Each front arm of a folding quadcopter is a channel, open below. This piece closes it, forms the lower pivot and carries the aircraft on landing. Datum: pivot axis x = 0, rotor axis x = 92, underside of the closed arm z = 0; mm.

- The arm is 12.6 wide with 1.1 walls; its pod is 26 across with 1.0 walls. All these walls end below at z 1.1. At the root the hollow's round end, 5.2 in radius, is centred on x 1.2.
- The pivot's seat is 9.5 in diameter and 2.7 deep below z 0.
- Bosses, 3 across, for 1.4 screws: at x 12 and 48 (ends at z 2.2), and 11.3 from the rotor axis at ±45° and ±135° (z 1.1).
- The motor, 8.5 diameter, lies at z 7.2 from x 61.6 to 81.6. Its 10.16 holder covers the last 6. Both need catching from below, and cooling air must leave.
- In the pod a gear turns on the rotor's shaft, whose head reaches down to z 2.4.
- A lamp board, 7 x 9 x 0.8, shines down near x 55.
- The ground is at z −41.5. Landing puts 5 N on the foot, upward or along the arm.
- 200,000 a year.

Landing decides the shape. Five newtons at the foot, 41.5 mm down, give about 208 N mm at the top of the leg. A hollow leg that tapers from 8.4 to 5.2 mm with a 1.2 mm wall sees about 4.3 MPa there. I mould it in one piece with the cover, in ABS, and the floor under the pod is thickened to 2.1 mm to take it.

The screws shouldn't carry shear, so a spigot enters the arm's root, with lips along the walls and a raised disc in the pod. Over this length shrinkage matters. Only the root locates the cover lengthwise; the outer screw holes are slotted 0.2 mm each way.

The pivot is a hollow 9.4 mm trunnion, 2.6 mm long. Small ribs stand under the motor's holder and tail, and another is a stop behind its end. Ledges take the lamp board over a 2.6 mm hole, and slots let the air out.

CAD program (FreeCAD, mm):

```python
"""Front arm cover."""

import math

import FreeCAD as App
import Part
from FreeCAD import Vector

WALL = 1.1
THIN = 1.0
DRAFT = 1.0
BOSS_DRAFT = 0.6
LEAN = math.tan(math.radians(DRAFT))
LEAD_IN = 0.3
CLEAR = 1.6
HEAD_ROOM = 3.0
BOSS = 3.0
SPIGOT = 0.8
FRONT = dict(hinge=(25, -44, 41.5), length=92, root=(0, 8), pod_screws=(45, 135))
ARM_R = 6.3
POD_R = 13
ARM_VENTS, ARM_VENT, ARM_VENT_ROW = (16, 6, 4), (3.4, 1.6), 2.9  # first from the rotor, pitch, count; size; offset
PIVOT_SEAT = 9.5
TRUNNION_DOWN = 2.6
PIVOT_PLAY = 0.1
TRUNNION = PIVOT_SEAT - PIVOT_PLAY
ROOT_BACK = 1.2
LIP, LIP_PLAY, ROOT_SPIGOT = 1.0, 0.05, 2.2  # the cover's tongues in the arm
COVER_FLOAT = 0.2  # the root locates the cover along the arm; all that lies further out has this much more room each way
ROOT_SCREW, MID_SCREW, POD_SCREW, LAMP_AT = 12, 44, 11.3, 37  # the last three from the rotor
LEG_AT, LEG_TOP, LEG_TIP = 7, (8.4, 8.4), (5.2, 5.2)
MOTOR_D = 8.5
MOTOR_L = 20
MOTOR_Z = 7.2
MOTOR_FACE = 10.4
SLEEVE_L = 6
MOTOR_REST = 25
LAMP_BOARD = (7, 9, 0.8)
LAMP_Z = 2.4
LAMP_LED = 1.5
SIDES = (1, -1)
UP = Vector(0, 0, 1)


def post(x, y, z0, z1, d, lean=0.0):
    """A round boss or hole, d across at z0, which narrows by lean degrees toward z1."""
    high = abs(z1 - z0)
    base, way = Vector(x, y, z0), Vector(0, 0, 1 if z1 > z0 else -1)
    if lean:
        return Part.makeCone(d / 2, d / 2 - high * math.tan(math.radians(lean)), high, base, way)
    return Part.makeCylinder(d / 2, high, base, way)


def peg(x, y, z0, z1, d, lean=0.0, lead=LEAD_IN):
    """A post with a lead-in at z1."""
    part = post(x, y, z0, z1, d, lean)
    return part.makeChamfer(lead, [e for e in part.Edges if abs(e.CenterOfMass.z - z1) < 1e-4])


def slot_wire(x, y, z, d, run):
    """A circle, d across, that is drawn out by run each way along x."""
    r = d / 2
    if not run:
        return Part.Wire([Part.makeCircle(r, Vector(x, y, z), UP)])
    return Part.Wire([
        Part.makeCircle(r, Vector(x + run, y, z), UP, -90, 90),
        Part.makeLine(Vector(x + run, y + r, z), Vector(x - run, y + r, z)),
        Part.makeCircle(r, Vector(x - run, y, z), UP, 90, 270),
        Part.makeLine(Vector(x - run, y - r, z), Vector(x + run, y - r, z)),
    ])


def slot(x, y, z0, z1, d, run, lead=0.0):
    """A hole or boss that is drawn out by run each way along x, with a lead-in at z0 if lead is given."""
    neck = z0 + (lead if z1 > z0 else -lead)
    part = Part.Face(slot_wire(x, y, neck, d, run)).extrude(Vector(0, 0, z1 - neck))
    if lead:
        flare = Part.makeLoft([slot_wire(x, y, z0, d + 2 * lead, run), slot_wire(x, y, neck, d, run)], True, True)
        part = part.fuse(flare)
    return part


def block(x0, x1, y0, y1, z0, z1, lean=0.0):
    """A rib or pocket with these sizes at z0, drafted toward z1."""
    high = abs(z1 - z0)
    grow = high * math.tan(math.radians(lean))
    long, wide = abs(x1 - x0) / 2, abs(y1 - y0) / 2
    part = Part.makeWedge(-long, 0, -wide, grow - wide, grow - long, long, high, wide, wide - grow, long - grow)
    part.rotate(Vector(0, 0, 0), Vector(1, 0, 0), 90 if z1 > z0 else -90)
    part.translate(Vector((x0 + x1) / 2, (y0 + y1) / 2, z0))
    return part


def polar(r, angle):
    return Vector(r * math.cos(math.radians(angle)), r * math.sin(math.radians(angle)), 0)


def arm_screws(arm):
    """x, y, the height of the head's seat, and that of the joint."""
    low, length = arm["root"][0], arm["length"]
    pod = [polar(POD_SCREW, s * angle) for angle in arm["pod_screws"] for s in SIDES]
    return [(ROOT_SCREW, 0, low + 1.2, low + 2.2), (length - MID_SCREW, 0, 1.2, 2.2), *((length + p.x, p.y, 0, WALL) for p in pod)]


def rounded_rectangle(x, z, long, wide, r):
    """A wire round (x, 0) at height z, with corners of radius r."""
    a, b = long / 2 - r, wide / 2 - r
    return Part.Wire([
        Part.makeCircle(r, Vector(x + a, b, z), UP, 0, 90),
        Part.makeLine(Vector(x + a, b + r, z), Vector(x - a, b + r, z)),
        Part.makeCircle(r, Vector(x - a, b, z), UP, 90, 180),
        Part.makeLine(Vector(x - a - r, b, z), Vector(x - a - r, -b, z)),
        Part.makeCircle(r, Vector(x - a, -b, z), UP, 180, 270),
        Part.makeLine(Vector(x - a, -b - r, z), Vector(x + a, -b - r, z)),
        Part.makeCircle(r, Vector(x + a, -b, z), UP, 270, 360),
        Part.makeLine(Vector(x + a + r, -b, z), Vector(x + a + r, b, z)),
    ])


def leg(depth=0.0):
    """The leg under a front pod, or its hollow."""
    x, drop = FRONT["length"] + LEG_AT, FRONT["hinge"][2]
    wires = [rounded_rectangle(x, z, long - 2 * depth, wide - 2 * depth, 0.42 * long - depth)
             for z, (long, wide) in ((0.5 + 2 * depth, LEG_TOP), (-drop + 2.5 * depth, LEG_TIP))]
    part = Part.makeLoft(wires, True, True)
    if not depth:
        part = part.makeFillet(1.2, [e for e in part.Edges if abs(e.CenterOfMass.z + drop) < 1e-4])
    return part


def cover_tongues(arm):
    """What enters the arm and takes the shear off the screws: a spigot in the root, lips along both walls, and a ring in the pod.
    Under a leg the ring is filled to a thick floor."""
    length, low = arm["length"], arm["root"][0]
    inner = ARM_R - WALL - LIP_PLAY
    part = peg(length, 0, WALL / 2, WALL + LIP, 2 * (POD_R - THIN - LIP_PLAY - COVER_FLOAT))
    part = part.cut([slot(x, y, WALL, WALL + LIP, BOSS + 0.3, COVER_FLOAT) for x, y, _, _ in arm_screws(arm) if y])
    lips = []
    for start, end, z in ((ROOT_BACK + 1, ROOT_SCREW + 3, low), (length - MID_SCREW + 3, length - POD_R + 2.9, 0)):
        lips += [block(start, end, s * (inner - LEAN * z - WALL), s * (inner - LEAN * z), z + WALL, z + WALL + LIP, 5) for s in SIDES]
    spigot = 2 * (inner - LEAN * low)
    part = part.fuse([*lips, peg(ROOT_BACK, 0, low + WALL, low + WALL + ROOT_SPIGOT, spigot, DRAFT)])
    return part.cut(post(ROOT_BACK, 0, low + WALL, low + WALL + ROOT_SPIGOT, spigot - 2 * (WALL + 0.2)))


arm = FRONT

length, low, inner = arm["length"], arm["root"][0], ARM_R - WALL - 0.2
part = slot(length / 2, 0, 0, WALL, 2 * (ARM_R - 0.25), length / 2)
part = part.fuse(peg(length, 0, WALL, 0, 2 * POD_R, lead=0.35)).removeSplitter()
part = part.fuse([peg(0, 0, low, low - TRUNNION_DOWN, TRUNNION, lead=0.4), cover_tongues(arm)])
part = part.cut(post(0, 0, low, low - TRUNNION_DOWN, TRUNNION - 2 * (WALL + 0.2)))
part = part.fuse(leg()).cut(leg(WALL))

# A rest under the motor's holder keeps it up; another catches the motor's tail, and a stop its end
sleeve, rest, end = length - MOTOR_FACE - SLEEVE_L + 1.5, length - MOTOR_REST, length - MOTOR_FACE - MOTOR_L - 0.3
ribs = [block(sleeve - 0.5, sleeve + 0.5, -1.5, 1.5, WALL + LIP, WALL - 0.5),
        block(rest - 0.5, rest + 0.5, -1.5, 1.5, MOTOR_Z - MOTOR_D / 2 - 0.4, WALL - 0.5),
        block(end - THIN, end, -inner, inner, MOTOR_Z - 2.6, WALL - 0.5, -BOSS_DRAFT)]
for s in SIDES:  # ledges of the lamp board
    ribs.append(block(length - LAMP_AT - 3, length - LAMP_AT + 3, s * (LAMP_BOARD[1] / 2 - 0.6), s * inner, LAMP_Z, WALL - 0.5))
    ribs.append(block(length - LAMP_AT - 3, length - LAMP_AT + 3, s * (LAMP_BOARD[1] / 2 + 0.05), s * inner, LAMP_Z + LAMP_BOARD[2], WALL - 0.5))
part = part.fuse(ribs).removeSplitter()
part = part.cut(post(length - LAMP_AT + LAMP_LED, 0, -1, 2, 2.6))

for x, y, seat, joint in arm_screws(arm):
    run = COVER_FLOAT if x > ROOT_SCREW else 0
    if not y:  # the arm's boss stands in a cup
        part = part.fuse(slot(x, y, joint + SPIGOT, joint - 1.6, HEAD_ROOM + 2.2, run))
        part = part.cut(slot(x, y, seat, seat - 1.5, HEAD_ROOM, run))
        part = part.cut(slot(x, y, joint + SPIGOT, joint, BOSS + 2 * LIP_PLAY, run, LEAD_IN))
    part = part.cut(slot(x, y, seat - 1, joint, CLEAR, run))

# cooling slots: the rotor's wash passes down round the motor and the gear
first, pitch, count = ARM_VENTS
deep = WALL + LIP
vent_long, vent_wide = ARM_VENT[0] + 1, ARM_VENT[1] + 0.2
vents = [slot(length - first - pitch * i, s * ARM_VENT_ROW, -deep, deep, vent_wide, (vent_long - vent_wide) / 2)
         for i in range(count - 1) for s in SIDES]
for angle in (135, 180, 225):
    vent = slot(6, 0, -deep, deep, 1.4, (4 - 1.4) / 2)
    vent.rotate(Vector(0, 0, 0), UP, angle)
    vent.translate(Vector(length, 0, 0))
    vents.append(vent)
part = part.cut(vents)

result = part.removeSplitter()
Part.show(result)
```
